- Job: the swinging lower jaw of locking pliers. It grips sheet and round work up to 26.9 mm and carries the edge that cuts 1.5 mm soft wire.
- Datum: its main pivot, x forward along the bite, y down, away from the fixed jaw. Tips at x = 53.5.
- Main pivot: a 5.9 mm pin. Handle pin: 4.9 mm, at (1.9, 26.6), pushing with 5.0 kN. At both, the jaw runs between cheeks 7.35 mm apart.
- Round the pivot, the fixed jaw leaves a recess of 7.4 mm radius, centred at (0, 1.5).
- The jaw swings open 47°, until it meets a land on a radius 2° below the bite, behind the pivot, about 8 mm out.
- A return spring pulls 8 to 20 N at (-1.7, 13.5). Its hook is 0.8 mm wire, 3.8 mm wide inside.
- The fixed jaw's flat anvil spans x = 12 to 22.
- Work load: 3.4 kN at x = 37.5, on bolts up to class 8.8. Yearly need: 200,000.

With 3.4 kN at the teeth and 5.0 kN at the handle pin, this is a thick, roughly triangular lever. I forge it in 42CrMo4, drill and broach it, harden it to 52 HRC, and grind the flanks to 7.2 mm, which leaves 0.15 mm in all between the cheeks.

A round boss of 5.5 mm radius turns in the recess and keeps 2.5 mm of metal round the 6 mm pivot hole at mid-thickness. The heel behind it lies on a radius 49° below the bite line, so it lands flat after 47° of swing.

The spring's hook can't reach round 7.2 mm of steel, so the forging thins to a 2.4 mm web there, with a 2.5 mm hole.

The pad is 11 mm wide, with coarse teeth on a curve for pipe and fine ones at the tip. The cutter is relieved in the forging, then ground at 35° a side to a 0.3 mm land. The teeth stand 0.1 mm back so that it closes first.

The model, in FreeCAD:

```python
"""Moving jaw.

The origin is the main pivot, at mid-thickness. X runs backward along the bite and Y up, toward the fixed jaw,
so both have the opposite sign to the brief's. Only P2 is set out otherwise: with X along the pliers' adjusting
screw, from which the bite is turned by BITE_ANGLE.
"""

import FreeCAD as App
import Part
from FreeCAD import Vector
from math import atan2, cos, degrees, pi, radians, sin, sqrt, tan

P1 = (0, 0)  # moving jaw on fixed handle
P2 = (3, -26.5)  # moving handle on moving jaw
BITE_ANGLE = 10.5  # of the line through P1 on which the jaws meet
OPENING = 47  # swing of the moving jaw, 42.5 mm at the tips
RIVET = (6, 8, 1.6)
EAR_RIVET = (5, *RIVET[1:])  # at P2: the same heads on a thinner shank, which leaves more metal in the handle's narrow cheeks
HOLE = RIVET[0]
EAR_HOLE = EAR_RIVET[0]
MOVING_JAW = 7.2
PAD, PAD_END = 11, -22.4  # thickness of the toothed pad, and where it ends
DRAFT, STEP_DRAFT = 5, 15
TIP = -53.5
FINE_COUNT, FINE_PITCH, FINE_DEPTH = 5, 1.1, 0.6
COARSE_START, COARSE_COUNT, COARSE_PITCH, COARSE_DEPTH = -47.5, 8, 2.5, 1.7
ROOT = 0.5  # radius between the coarse teeth and round the web, as sharp corners crack in the quench
OVAL = 2.3  # how far the coarse teeth curve away from the bite
TOOTH_GAP = 0.1  # from the bite, so that the cutter meets its anvil first, for all the pivot's play; tightening the screw closes it
THROAT = 1.3  # relief before and behind the cutter
CUTTER_START, CUTTER_END = -22, -12
FORGED_BITE = [(-8, 0.8, 0), (-11, -0.5, 3), (-22, -0.5, 3), (-24, 0.6, 2), (-28, -0.5, 2), (-37.5, 2.6, 22), (-47, -0.5, 4), (TIP, -0.5, 0)]  # with stock for the broach
PAD_OUTLINE = [(-58, -3, 0), (-58, 5.2, 0), (-46, 6.2, 10), (-37, 9.3, 18), (-27, 8.5, 7), (PAD_END, 2, 3), (PAD_END, -3, 0)]
TANG_ANGLE = -2
MOVING_JAW_BACK = [(TIP, -4.2, 8), (-44, -14, 30), (-14, -24.6, 20), (-2.5, -33.5, 5.3), (4, -29.5, 5.3), (3.2, -19.5, 4), (5.5, -14.5, 5), (3.6, -9, 2)]
BOSS, BOSS_FILLET, HEEL = 5.5, 1.5, 9.5  # radius round P1, its blend, and reach of the heel that meets the fixed jaw's land
WEB, EYE, EYE_HOLE = 2.4, (1.7, -13.5), 2.5  # for the spring
WEB_OUTLINE = [(8, -7.5, 0), (3.5, -8.6, 0), (-4.6, -14, 1), (8, -24, 0)]
POCKET_WIDTH, POCKET_ANGLE, POCKET_LAND = 5.8, 20, 0.9  # forged relief of the cutter
EDGE_ANGLE, EDGE_LAND = 35, 0.3  # ground on each side of it


def turned(point, angle):
    x, y = point
    a = radians(angle)
    return x * cos(a) - y * sin(a), x * sin(a) + y * cos(a)


def mirrored(corners):
    return [(x, -y, r) for x, y, r in corners]


def outline(corners, z=0, inset=0):
    """A closed wire with rounded corners, of which the first is sharp, moved inward by the inset."""
    points = [Vector(x, y, z) for x, y, _ in corners]
    following = points[1:] + points[:1]
    side = 1 if sum(a.cross(b).z for a, b in zip(points, following)) > 0 else -1
    edges = []
    for i, (point, after) in enumerate(zip(points, following)):
        u = (point - points[i - 1]).normalize()
        v = (after - point).normalize()
        half = side * atan2(u.cross(v).z, u.dot(v)) / 2
        inward = Vector(-(u + v).y, (u + v).x, 0) * (side / (1 + u.dot(v)))
        p = point + inward * inset
        radius = corners[i][2]
        if i == 0:
            first = end = p
        elif radius == 0:
            edges.append(Part.makeLine(end, p))
            end = p
        else:
            radius += -inset if half > 0 else inset
            reach = radius * tan(abs(half))
            start = p - u * reach
            edges.append(Part.makeLine(end, start))
            end = p + v * reach
            middle = p + (v - u).normalize() * (radius / cos(half) - radius)
            edges.append(Part.Arc(start, middle, end).toShape())
    edges.append(Part.makeLine(end, first))
    return Part.Wire(edges)


def corner(reach, angle, radius):
    return (*turned((reach, 0), angle), radius)


def drafted(corners, z, height, angle):
    """A prism that stands on z and narrows upward by that angle."""
    bottom = outline(corners, z)
    top = outline(corners, z + height, height * tan(radians(angle)))
    return Part.makeLoft([bottom, top], True, True)


def boss_outline(z, inset):
    """The boss round P1 and its blend into the bite, which here lies along -X."""
    radius, blend = BOSS - inset, BOSS_FILLET + inset
    reach = BOSS + BOSS_FILLET
    x, y = -sqrt(reach**2 - BOSS_FILLET**2), BOSS_FILLET  # centre of the blend
    angle = atan2(y, x)
    a, b = (angle - pi / 2) / 2, (angle - 3 * pi / 2) / 2
    start = Vector(0, -BOSS / 2, z)
    bottom = Vector(0, -radius, z)
    tangent = Vector(x * radius / reach, y * radius / reach, z)
    end = Vector(x, -inset, z)
    return Part.Wire([
        Part.makeLine(start, bottom),
        Part.Arc(bottom, Vector(radius * cos(a), radius * sin(a), z), tangent).toShape(),
        Part.Arc(tangent, Vector(x + blend * cos(b), y + blend * sin(b), z), end).toShape(),
        *Part.makePolygon([end, Vector(-BOSS - 2, -inset, z), Vector(-BOSS - 2, -BOSS / 2, z), start]).Edges,
    ])


def drafted_boss(height):
    sections = [boss_outline(0, 0), boss_outline(height, height * tan(radians(DRAFT)))]
    x, y, _ = FORGED_BITE[0]
    boss = Part.makeLoft(sections, True, True)
    boss.rotate(Vector(0, 0, 0), Vector(0, 0, 1), degrees(atan2(y, -x)))
    return boss


def bevel(land, angle, width, start=CUTTER_START, end=CUTTER_END):
    """The wedge that is taken from the upper half of the jaw along an edge on X."""
    slope = [(-1, land / 2), (0, land / 2), (width, land / 2 + width * tan(radians(angle))), (width + 1, PAD / 2), (-1, PAD / 2)]
    profile = Part.makePolygon([Vector(TIP, -y, z) for y, z in slope + slope[:1]])
    wedge = Part.Face(profile).extrude(Vector(-2 * TIP, 0, 0))
    return wedge.common(drafted([(start, -PAD, 0), (end, -PAD, 0), (end, PAD, 0), (start, PAD, 0)], 0, PAD, -DRAFT))


def bite():
    """What the broach takes from the jaw: fine teeth, coarse teeth on a curve, and the seat of the cutter."""
    fine = [(COARSE_START - (FINE_COUNT - k / 2) * FINE_PITCH, FINE_DEPTH * (k % 2), 0) for k in range(2 * FINE_COUNT)]
    coarse = [(COARSE_START + k / 2 * COARSE_PITCH, OVAL * (1 - (k / COARSE_COUNT - 1) ** 2) + COARSE_DEPTH * (k % 2), ROOT * (k % 2)) for k in range(2 * COARSE_COUNT)]
    last = COARSE_START + COARSE_COUNT * COARSE_PITCH
    teeth = [(x, y + TOOTH_GAP, r) for x, y, r in [(TIP - 1, 0, 0), *fine, *coarse, (last, THROAT / 2, 0)]]
    cutter = [(last + 1, THROAT), (CUTTER_START - 1, THROAT), (CUTTER_START, 0), (CUTTER_END, 0), (CUTTER_END + 1, THROAT), (CUTTER_END + 4, THROAT)]
    corners = mirrored([*teeth, *[(x, y, 0) for x, y in [*cutter, (CUTTER_END + 4, -5), (TIP - 1, -5)]]])
    return Part.Face(outline(corners, -PAD)).extrude(Vector(0, 0, 2 * PAD))


def moving_jaw_forging():
    """Drafted from the parting plane, with its raised pad."""
    recess = drafted(WEB_OUTLINE, WEB / 2, MOVING_JAW / 2, -STEP_DRAFT)
    recess = recess.makeFillet(ROOT, [e for e in recess.Edges if e.BoundBox.ZMax < WEB])
    shape = [(0, 0, 0), *mirrored(FORGED_BITE), *MOVING_JAW_BACK, corner(HEEL, TANG_ANGLE - OPENING, 1)]
    above = Part.makeBox(-3 * TIP, -2 * TIP, PAD / 4, Vector(1.5 * TIP, TIP, MOVING_JAW / 2))
    above = above.cut(drafted(mirrored(PAD_OUTLINE), MOVING_JAW / 2, PAD / 4, STEP_DRAFT))
    half = (
        drafted(shape, 0, PAD / 2, DRAFT)
        .fuse(drafted_boss(PAD / 2))
        .removeSplitter()
        .cut(above)
        .cut(recess)
        .cut(bevel(POCKET_LAND, POCKET_ANGLE, POCKET_WIDTH))
    )
    return half.fuse(half.mirror(Vector(0, 0, 0), Vector(0, 0, 1))).removeSplitter()


def pin(point, diameter):
    return Part.makeCylinder(diameter / 2, 2 * PAD, Vector(*point, -PAD))


edge = bevel(EDGE_LAND, EDGE_ANGLE, POCKET_WIDTH / 2)
jaw = (
    moving_jaw_forging()
    .cut(bite())
    .cut(edge)
    .cut(edge.mirror(Vector(0, 0, 0), Vector(0, 0, 1)))
    .cut(pin(P1, HOLE))
    .cut(pin(turned(P2, -BITE_ANGLE), EAR_HOLE))
    .cut(pin(EYE, EYE_HOLE))
)

result = jaw.removeSplitter()
Part.show(result)
```
